- Joins a long gripper to a robot's tool face.
- Datum: tool axis, with the joint face at z 0 and the gripper below.
- Above: six M12 threads on a 200 circle, the first 30° from x; a 12 mm dowel at x 100, standing 17 out.
- A steel centring ring sits in the middle, with a shank 100 across and 12 long.
- Below: two rails along y, 40 wide, centred at x ±100, each with M10 bolts at y ±140 and ±180. Holes of 20 through the rails at (±87, ±50) clear the heads of the four M12 screws there, which stand 9 out of the plate.
- Valve block: M5 at (±45, ±62).
- Gear post: spigot 25 × 4 at (0, 132), held by an M12 screw from below.
- Load: 400 kg in all, tilting 2,200 N m, twist 4,310 N m.
- Its own mass reduces the payload.
- 150 a year.

Mass counts against the payload, so this is aluminium: 6061-T6 tooling plate, 280 × 420 × 25. Plate is already flat, and milling puts the hole patterns in true position. The 420 length supports the rails past their outer bolts.

The six M12 screws must carry the twist by friction. At 65 kN each they grip with 6 × 65,000 × 0.1 × 0.15 = 5,850 N m. Bare screw heads would press the aluminium with nearly 600 MPa. The 25 mm counterbores therefore take hardened washers 24 across, which bring it down to 210. They are 6 deep, so a 3 mm washer lies below the rails' seat, and 19 of plate remains under it.

The dowel hole is blind, 17.5 deep, so the dowel cannot drop through. The 100 bore takes the centring ring. The post has a 25 seat 4.5 deep, and its M12 thread uses the remaining 20.5 of plate. The finish is anodised.

The model, in CadQuery:

```python
"""Adapter plate."""

import math
import cadquery as cq

LEAD_IN = 0.8

TOOL_CIRCLE = 200
TOOL_PIN = (100, 0)
ADAPTER = (280, 420, 25)
BEAM_GAUGE = 100
BEAM_TOP = -ADAPTER[2]
ADAPTER_ROWS = (-180, -140, 140, 180)
ADAPTER_WASHER = (13, 24, 3)
ADAPTER_BORE = 100
RACK_PITCH = math.pi * 2
PINION_Y = 21 * RACK_PITCH
POST_SEAT = (25, 4.5)

# Plate with the clearance holes for M12 and M10 and the central bore
plate = (
    cq.Workplane("XY", origin=(0, 0, BEAM_TOP))
    .box(*ADAPTER, centered=(True, True, False))
    .edges("|Z")
    .fillet(20)
    .faces("<Z")
    .workplane(origin=(0, 0, 0))
    .polarArray(TOOL_CIRCLE / 2, 30, 360, 6)
    .cboreHole(13.5, ADAPTER_WASHER[1] + 1, 6)
    .faces("<Z")
    .workplane(origin=(0, 0, 0))
    .pushPoints([(x, y) for x in (-BEAM_GAUGE, BEAM_GAUGE) for y in ADAPTER_ROWS])
    .hole(11)
    .faces("<Z")
    .workplane(origin=(0, 0, 0))
    .cskHole(ADAPTER_BORE, ADAPTER_BORE + 2 * LEAD_IN, 90)
)

# Post seat, with an M12 thread through its floor
plate = (
    plate.faces("<Z")
    .workplane(origin=(0, PINION_Y, 0))
    .hole(*POST_SEAT)
    .edges(cq.selectors.NearestToPointSelector((0, PINION_Y, BEAM_TOP)))
    .chamfer(LEAD_IN)
    .faces("<Z")
    .workplane(origin=(0, PINION_Y, 0))
    .hole(12)
)

# Reamed pin hole
pin_hole = (  # blind, so that the dowel is captive
    cq.Workplane("XZ")
    .polyline([(0, 0), (6, 0), (6, -19.5), (0, -23.1)])
    .close()
    .revolve(360, (0, 0, 0), (0, 1, 0))
    .translate((*TOOL_PIN, 0))
)

# M5 valve taps: thread, core drill and drill point
valve_tap = (
    cq.Workplane("XZ")
    .polyline([(0, 0), (2.5, 0), (2.5, 12), (2.1, 12), (2.1, 14.4), (0, 15.66)])
    .close()
    .revolve(360, (0, 0, 0), (0, 1, 0))
    .val()
)
valve_taps = (
    cq.Workplane("XY", origin=(0, 0, BEAM_TOP))
    .rarray(2 * 45, 2 * 62, 2, 2)
    .eachpoint(lambda loc: valve_tap.moved(loc))
)

result = plate.cut(pin_hole).cut(valve_taps)
```
